- Grips a 6.5 mm cable where it enters a motor, so that pull, push and twist don't reach the connections. It also presses on a rubber seal behind it.
- Datum: end face of the outlet's neck, z outward along the cable.
- Neck: bore 8.4 mm, outside thread 11 mm, with two opposite notches 1.5 mm wide and 1.5 mm deep in its end.
- Seal: its outer face lies at z = -1.2 when tight.
- Nut, when tight: a cone narrows from 8.5 mm across at z = 2.0 to 7.6 mm at z = 2.75, then a straight mouth runs to z = 3.5.
- The nut turns on the neck while it is tightened; the cable must not turn with it.
- 20,000 a year.

Two jobs meet here: a stiff ring to push the seal, and fingers that close on the jacket. One moulding in PA6 does both, as unfilled nylon bends without cracking.

The ring is 1.2 mm long and 8.16 mm across. Two lugs, 1.4 mm wide and 9.8 mm over their ends, sit in the neck's notches, so neither nut nor cable can turn it.

Six slits of 1 mm part the fingers, which are 3.5 mm long and 0.6 to 0.9 mm thick. Their shoulders follow the nut's cone. The tips close to 6.0 mm, so they bite 0.25 mm into the jacket all round.

The bore along the slits is one cone of 5.7 degrees. The mould's core shuts on it without rubbing, and the part needs no side action there.

The model, in CadQuery:

```python
"""Power gland claw."""

import math
import cadquery as cq

THREAD, NECK, CABLE, NUT_L, CLAW_OUT = 11, 7.4, 6.5, 10.6, 0
NUT_GAP = 0.3
NUT_END = 0.75
GLAND_ROOM, GLAND_MOUTH, GLAND_CONE = 0.95, 0.55, 30  # round the cable, in the neck and in the nut's mouth
COUNT, SLIT, PLAY, BITE, BASE, LUG = 6, 1, 0.1, 0.25, 1.2, 1.4


def slope(degrees):
    return math.tan(math.radians(degrees))


def about_axis(profile):
    """An open profile through (radius, z), closed along the axis and revolved about Z."""
    points = [(0, profile[0][1]), *profile, (0, profile[-1][1])]
    return cq.Workplane("XZ").polyline(points).close().revolve(360, (0, 0), (0, 1))


def nut_cone(room):
    """Radius and z, in the nut, where its cone leaves so much room round the cable."""
    return CABLE / 2 + room, NUT_L - NUT_END - (room - GLAND_MOUTH) / slope(GLAND_CONE)


def claw_profile():
    """Its outside and its bore, from base to tips; z = 0 is the neck's end. Along the slits the bore is one cone of over 3 degrees, on which the mould shuts."""
    r, shift = CABLE / 2, NUT_GAP - NECK
    shoulder, throat = ((radius, z + shift) for radius, z in (nut_cone(GLAND_ROOM - 0.17), nut_cone(GLAND_MOUTH - 0.1)))
    tip = NUT_L + shift + CLAW_OUT
    return ([(r + GLAND_ROOM - 0.12, -BASE), shoulder, throat, (throat[0] - 0.04, tip)],
            [(r + PLAY + BASE * slope(1), -BASE), (r + PLAY, 0), (r - BITE, tip)])


def slit_cone(outside):
    """The claw ring with its lugs and slits, before its bore."""
    lugs = cq.Workplane("XY", origin=(0, 0, -BASE)).rect(THREAD - 1.2, LUG).extrude(BASE, taper=1)
    cone = about_axis(outside).union(lugs)
    widening = 2 * NUT_L * slope(0.6)
    slit = (
        cq.Workplane("XY", origin=(CABLE / 2 + 0.5, 0, 0))
        .rect(2.4, SLIT)
        .workplane(offset=NUT_L)
        .rect(2.4 + widening, SLIT + widening)
        .loft(ruled=True, combine=False)
    )
    for i in range(COUNT):
        cone = cone.cut(slit.rotate((0, 0, 0), (0, 0, 1), (i + 0.5) * 360 / COUNT))
    return cone


outside, bore = claw_profile()

result = slit_cone(outside).cut(about_axis(bore))
```
